This panel closes the front of an equipment box and carries the arm of an induction head. All positions are from its middle.

The box is 198 by 105 mm outside and 162 by 69 mm inside. Its side walls take 4 mm wood screws at ±90 across, ±24 up.

The arm is 30 mm wide and butts against the outside, from 5.5 to 33.5 mm up. Two M6 screws from inside hold it at ±8, 22.5 up. A small bracket above it takes a 2.9 mm tapping screw at 0, 44.5 up. Two 6 mm copper tubes pass at ±10, 9 up, and are sealed in.

The head bends the joint with up to 17 N m, and a plate inside spreads the screws' pull. Water that gets in must find a way out with the robot on a floor, a wall or overhead. 6 a year.

Plywood suits a panel that is glued and screwed to the box, and it stays cool near the coil's leads. I take 18 mm birch, routed and painted. A strip 100 mm wide sees 17,000/(100 × 18²/6) = 3 MPa from the arm.

The panel covers the whole end, 198 by 105 mm, so the wood screws go through it into the side walls, with their heads countersunk. The M6 screws get 6.6 mm holes. The copper tubes get 8 mm holes, for 1 mm of sealant all round. The tapping screw has a 2 mm pilot hole, 14 mm deep, which doesn't break through.

Four 6 mm drains sit at ±77.5 across and ±31 up, each 0.5 mm from the two walls of its corner. Whichever corner of this end is lowest, it can empty.

The model, in CadQuery:

```python
"""Box front."""

import cadquery as cq

CLEAR = {3: 3.4, 4: 4.5, 5: 5.5, 6: 6.6, 10: 10.5, 12: 13}
SUNK = 0.1  # countersunk heads lie this far under the face
BOX_W = 198
BOX_TOP = 71
BOX_BOTTOM = -34
PANEL_T = 18
SEAM_BREAK = 1
BOX_H = BOX_TOP - BOX_BOTTOM
PANEL_W = BOX_W - 2 * PANEL_T
BOX_LEVEL = (BOX_TOP + BOX_BOTTOM) / 2
END_SCREWS = [(s * (BOX_W - PANEL_T) / 2, t * 24) for s in (-1, 1) for t in (-1, 1)]
DRAIN_D, DRAIN_EDGE = 6, 3.5  # in all eight corners of the box, so that one is lowest on a floor, on a wall and overhead
DRAINS = [(s * (PANEL_W / 2 - DRAIN_EDGE), t * (BOX_H / 2 - PANEL_T - DRAIN_EDGE)) for s in (-1, 1) for t in (-1, 1)]
SEALANT_GAP = 1
STEM_TOP = 52
STEM_SCREW_X = 8
STEM_SCREW_DROP = 11
ANGLE_UP_HOLE = 11
COIL_D = 6
COIL_X = 10
COIL_DROP = 24.5


def countersink(points, d, head=None):
    """A clearance hole with the 90 degree seat of an ISO 10642 or wood screw."""
    return points.cskHole(CLEAR[d], (head or 2.24 * d) + 2 * SUNK, 90)


def box_end():
    """y counts from the box's middle, z outward."""
    end = (
        cq.Workplane("XY")
        .box(BOX_W, BOX_H, PANEL_T, centered=(True, True, False))
        .edges("#Z")
        .chamfer(SEAM_BREAK)
        .faces(">Z")
        .workplane(origin=(0, 0, PANEL_T))
    )
    end = countersink(end.pushPoints(END_SCREWS), 4, 8)
    return end.pushPoints(DRAINS).hole(DRAIN_D)


result = (
    box_end()
    .faces(">Z")
    .workplane(origin=(0, 0, PANEL_T))
    .pushPoints([(s * COIL_X, STEM_TOP - COIL_DROP - BOX_LEVEL) for s in (-1, 1)])
    .hole(COIL_D + 2 * SEALANT_GAP)
    .pushPoints([(s * STEM_SCREW_X, STEM_TOP - STEM_SCREW_DROP - BOX_LEVEL) for s in (-1, 1)])
    .hole(CLEAR[6])
    .pushPoints([(0, STEM_TOP + ANGLE_UP_HOLE - BOX_LEVEL)])
    .hole(2, 14)
)
```
